This piece joins a rotary tool changer to its robot. Datum: the lower face and the axis; +y is the rear.

Above is the robot's flange: face 63 mm across, recess 31.5 H7, four M6 threads on a 50 mm circle at 45°, and a 6 mm pin hole at (25, 0). Below is a 90 mm round seat with M5 threads at radius 38.5 (-10, 60, 120 and 190°) and 6 mm dowel holes at the same radius (25 and 155°). The seat has pockets for M6 heads, 6.5 mm deep.

A cable loom rises on the axis and leaves to the rear. The seat holds the lower half of its way, 12 mm wide and 5 deep; a 12 mm rubber sleeve must be gripped there. The M5 screws must be reached from above with the robot attached. Worst pull is 2,500 N. Dry factory; 40 a year.

Two bolt circles that don't overlap let the piece go on the robot first and take the unit afterwards. It is a disc 90 mm across and 8 thick, turned from 6061 bar with its 31.5 h7 spigot, 5 mm high, then drilled and milled.

The M6 screws enter from below, and their heads hang into the seat's pockets. The M5 heads sit in 9.5 mm counterbores at radius 38.5, so they clear the robot's 63 mm flange by 2.2 mm and a key reaches them. The M5 screws stand in two rows, 6.7 mm in front of the axis and 33.3 mm behind it, so of 2,500 N the front two carry 1,040 N each and the rear two 210 N each. An M5 of class 8.8 bears about 8,200 N. Each has 3 mm of metal under its head.

The loom's way is 12 mm wide and 5 deep. With the seat's half it is 10 mm high, so it squeezes the 12 mm sleeve by 2 mm. A 22 mm recess in the middle gives the cores room to turn. The dowels and the robot's pin are pressed into reamed holes. In front, three flats bring the disc back to the edge of the robot's flange.

The part in build123d (millimetres):

```python
"""Robot adapter. z = 0 is the face that lies on the top disc."""

import math
from typing import NamedTuple
from build123d import *

EDGE = 0.3  # broken edges
LEAD = 0.5  # lead-in of seats and spigots
DOWEL_PRESS = 0.02
PITCH = {2: 0.4, 2.5: 0.45, 3: 0.5, 4: 0.7, 5: 0.8, 6: 1, 16: 1, 40: 1}
POINT = math.tan(math.radians(31)) / 2  # a 118 degree drill point, per diameter
REAM_RUNOUT = 1  # the drill goes so much deeper than the reamer


class Bore(NamedTuple):
    """A hole as a drawing calls it out."""

    d: float
    depth: float  # of the drill's full diameter
    thread: float = 0  # tapped so deep
    reamed: bool = False
    flat: bool = False  # flat floor
    sink: float = 0  # diameter of a 90 degree countersink
    seat: tuple = ()  # counterbore: diameter, depth

    @property
    def drill(self):
        if self.reamed:
            return round(self.d) - (0.2 if self.d < 13 else 0.25)
        return round(self.d - (PITCH[self.d] if self.thread else 0), 2)


def polar(r, angle):
    return r * math.cos(math.radians(angle)), r * math.sin(math.radians(angle))


def circle(r, *angles):
    return [polar(r, a) for a in angles]


PAD_D, PAD_H = 90, 5  # the adapter's seat on the top disc
MOUNT_T = 8  # the robot adapter
ISO_FACE_D, ISO_R = 63, 25  # its top is the tool side of ISO 9409-1-50-4-M6
ISO_SPIGOT_D, ISO_SPIGOT_H = 31.5, 5  # h7, for the robot's H7 recess
ISO_SCREWS, ISO_PIN = circle(ISO_R, 45, 135, 225, 315), [polar(ISO_R, 0)]
ISO_SCREW_HOLE = Bore(6.6, MOUNT_T + 0.5)
MOUNT_FLATS = (-120, -90, -60)  # in front the adapter is cut back to the robot's flange
MOUNT_BOLT_R = 38.5  # outside the robot's flange, so a key reaches the screws from above
MOUNT_SCREWS, MOUNT_DOWELS = circle(MOUNT_BOLT_R, -10, 60, 120, 190), circle(MOUNT_BOLT_R, 25, 155)
MOUNT_SCREW_HOLE = Bore(5.5, MOUNT_T + 0.5, seat=(9.5, 5))
MOUNT_DOWEL_D = 6
MOUNT_PRESS_HOLE = Bore(MOUNT_DOWEL_D - DOWEL_PRESS, MOUNT_T + 0.5, reamed=True, sink=6.6)  # for the dowels and the robot's pin
LOOM_WAY_W, LOOM_WAY_DEPTH, LOOM_ROOM_D = 12, PAD_H, 22  # half of the loom's way to the rear lies in the pad, half in the adapter
UP = (Align.CENTER, Align.CENTER, Align.MIN)


def corners(points):
    """A turned outline (diameter, z) with its chamfers drawn in; a third number chamfers that square corner."""
    out = []
    for k, (d, z, *c) in enumerate(points):
        if not c:
            out.append((d, z))
            continue
        for near in (points[k - 1], points[(k + 1) % len(points)]):
            run = math.hypot((near[0] - d) / 2, near[1] - z)
            out.append((d + (near[0] - d) * c[0] / run, z + (near[1] - z) * c[0] / run))
    return out


def section(*points):
    """The half section of a turned piece, from its corners (diameter, z[, chamfer])."""
    with BuildSketch(Plane.XZ) as sketch:
        with BuildLine():
            Polyline(*[(d / 2, z) for d, z in corners(points)], close=True)
        make_face()
    return sketch.sketch


def holes(bore, places):
    """Cuts a bore at each place, against the place's z."""
    top = bore.seat[1] if bore.seat else 0
    wall = [(bore.seat[0], 0), (bore.seat[0], -top), (bore.d, -top)] if bore.seat else [(bore.sink, 0), (bore.d, (bore.d - bore.sink) / 2)] if bore.sink else [(bore.d, 0)]
    end = bore.depth + REAM_RUNOUT * bore.reamed
    if bore.drill != bore.d:
        wall += [(d, -(bore.thread or bore.depth)) for d in (bore.d, bore.drill)]
    wall += [(bore.drill, -end), (0, -end - (0 if bore.flat else POINT * bore.drill))]
    tool = Solid.revolve(section((0, 0), *wall).face(), 360, Axis.Z)
    with Locations(*places):
        add(tool, mode=Mode.SUBTRACT)


def upward(points, z):
    """Places on a face that looks up."""
    return [Pos(x, y, z) for x, y in points]


def downward(points, z):
    """Places on a face that looks down."""
    return [Pos(x, y, z) * Rot(180, 0, 0) for x, y in points]


def outward(angle, r, z, aside=0):
    """A place on a face that looks away from the axis; its x is level and its y points up."""
    return Rot(0, 0, angle) * Plane((r, aside, z), (0, 1, 0), (1, 0, 0)).location


def loom_way(z):
    """The plan of the loom's way, from the axis out through the rear."""
    with BuildSketch(Plane.XY.offset(z)) as way:
        Rectangle(LOOM_WAY_W, PAD_D / 2 + 1, align=(Align.CENTER, Align.MIN))
    return way.sketch


def robot_adapter_outline():
    top = MOUNT_T + ISO_SPIGOT_H
    return [(0, LOOM_WAY_DEPTH), (LOOM_ROOM_D, LOOM_WAY_DEPTH), (LOOM_ROOM_D, 0, LEAD), (PAD_D, 0, EDGE), (PAD_D, MOUNT_T, LEAD),
            (ISO_SPIGOT_D, MOUNT_T), (ISO_SPIGOT_D, top, LEAD), (0, top)]


with BuildPart() as adapter:
    revolve(section(*robot_adapter_outline()), Axis.Z)
    with Locations(*[outward(a, ISO_FACE_D / 2, 0) for a in MOUNT_FLATS]):
        Box(PAD_D, 3 * MOUNT_T, PAD_D / 2, align=UP, mode=Mode.SUBTRACT)
    extrude(loom_way(0), LOOM_WAY_DEPTH, mode=Mode.SUBTRACT)
    holes(ISO_SCREW_HOLE, downward(ISO_SCREWS, 0))
    holes(MOUNT_PRESS_HOLE, upward(ISO_PIN, MOUNT_T) + downward(MOUNT_DOWELS, 0))
    holes(MOUNT_SCREW_HOLE, upward(MOUNT_SCREWS, MOUNT_T))

result = adapter.part
```
